A rod that keeps a robot's tool level needs a fixed pivot beside the turret. This part carries that pivot. Datum: the pivot's axis and the turret's milled mounting face; y is up.

- The mounting pad is about 65 mm wide and 55 mm high, centred at y −219. It has M8 threads at x ±15, y −210 and −236.
- Two hardened 6 mm dowels stand out of the pad at (22, −223) and (−22, −198).
- The pivot pin is bolted to the same side as the turret. It has a 46 mm flange, a 20 mm spigot 2.5 mm long and four M4 threads on a 36 mm circle.
- The rod's middle lies 27 mm from the mounting face, on the turret's side.
- With an axis driven onto its stop, the rod pulls or pushes with 3.3 kN, leaning up to 70° from upright.
- The pivot's place sets tool accuracy.
- 800 a year.

A flat post of 10 mm S355 reaches from pad to pivot. Its foot is 58 mm wide, its waist about 36 mm, and its head has a 24 mm radius round the pin's flange.

The section to check lies just below the waist, where the plate is 39 mm wide. The rod's sideways pull of 3.1 kN, 115 mm above it, gives about 140 MPa. Because the rod runs 32 mm beside the plate's middle, bending across the plate adds about 56 MPa, and twist brings the combined stress to between 200 and 250 MPa. S355 yields at 355 MPa; S235 would leave little or no margin.

One dowel sits in a reamed hole and the other in a slot that points at it, so the plate is located without binding. The M8 heads sit in counterbores 5 mm deep.

The outline is laser-cut. Pilot, dowel hole and slot are milled in one set-up, which keeps the pivot true to the dowels.

CAD program (CadQuery, mm):

```python
"""Anchor plate."""

import math
import cadquery as cq

CLEAR = {4: 4.5, 8: 9}  # ISO 273
SUNK = 2.24  # ISO 10642: head over thread
LEAD = 0.5  # lead-in on seats and shaft ends
DRILL_POINT = 0.3  # of the diameter
REAMING, PAST_REAMER = 0.2, 0.6  # the drill is so much smaller than the reamer, and goes so much deeper
DOWEL = (6, 12)
SLOT_PLAY, SLOT_TRAVEL = 0.02, 1  # a clocking dowel's room across and along its slot
SHOULDER = (175, 435)
REAR_PIVOT = (-175, 75)
ANCHOR = (SHOULDER[0] + REAR_PIVOT[0], SHOULDER[1] + REAR_PIVOT[1])
ANCHOR_T, ANCHOR_FOOT, ANCHOR_FOOT_Z, ANCHOR_SCREW_Z = 10, 58, (264, 324), 287
ANCHOR_WAIST = (16, 415, 400)
ANCHOR_R = 24
ANCHOR_PILOT, ANCHOR_PILOT_DEEP = 20, 3
ANCHOR_DOWELS = [(22, 0), (-22, 25)]


def turned(profile, at=(0, 0)):
    """A body of revolution about Z through corners (r, z)."""
    return cq.Workplane("XZ", origin=(*at, 0)).polyline(profile).close().revolve(360, (0, 0), (0, 1))


def anchor_post():
    """Waisted post with a round head about the rod's pivot."""
    (bottom, hip), (waist, waist_z, waist_r) = ANCHOR_FOOT_Z, ANCHOR_WAIST
    side = [(ANCHOR_FOOT / 2, bottom), (ANCHOR_FOOT / 2, hip), (waist, waist_z), (ANCHOR_R - 1, ANCHOR[1])]
    points = [(s * x, z - ANCHOR[1]) for s in (1, -1) for x, z in side[::s]]
    post = cq.Workplane("XY").polyline(points).close().extrude(ANCHOR_T)
    for z, radius in ((waist_z, waist_r), (hip, 60), (bottom, 2)):
        corner_y = z - ANCHOR[1]
        post = post.edges("|Z").filter(lambda e: abs(e.Center().y - corner_y) < 0.01).fillet(radius)
    return post.union(cq.Workplane("XY").circle(ANCHOR_R).extrude(ANCHOR_T))


foot_y = ANCHOR_SCREW_Z - ANCHOR[1]
plate = anchor_post()

# foot screws
plate = (
    plate.faces(">Z").workplane(origin=(0, foot_y, ANCHOR_T))
    .rarray(30, 26, 2, 2)
    .cboreHole(CLEAR[8], 15, 5)
)

# pin screws
plate = (
    plate.faces(">Z").workplane(origin=(0, 0, ANCHOR_T))
    .polarArray(36 / 2, 0, 360, 4)
    .cskHole(CLEAR[4], SUNK * 4, 90)
)

# dowel
(dowel_x, dowel_y), (slot_x, slot_y) = ANCHOR_DOWELS
r, deep = DOWEL[0] / 2, DOWEL[1] / 2 + 0.5
core, floor = r - REAMING / 2, deep + PAST_REAMER
plate = plate.cut(turned(
    [(0, 0), (r, 0), (r, deep), (core, deep), (core, floor), (0, floor + 2 * core * DRILL_POINT)],
    (dowel_x, foot_y + dowel_y),
))

# dowel slot: it points toward the dowel, so its flanks clock and its ends stay free
wide = DOWEL[0] + SLOT_PLAY
angle = math.degrees(math.atan2(slot_y - dowel_y, slot_x - dowel_x))
plate = plate.cut(
    cq.Workplane("XY", origin=(slot_x, foot_y + slot_y, 0))
    .slot2D(SLOT_TRAVEL + wide, wide, angle)
    .extrude(deep)
)

# pilot
pilot_r = ANCHOR_PILOT / 2
plate = plate.cut(turned(
    [(0, 0), (pilot_r + LEAD, 0), (pilot_r, LEAD), (pilot_r, ANCHOR_PILOT_DEEP), (0, ANCHOR_PILOT_DEEP)]
))

result = plate
```
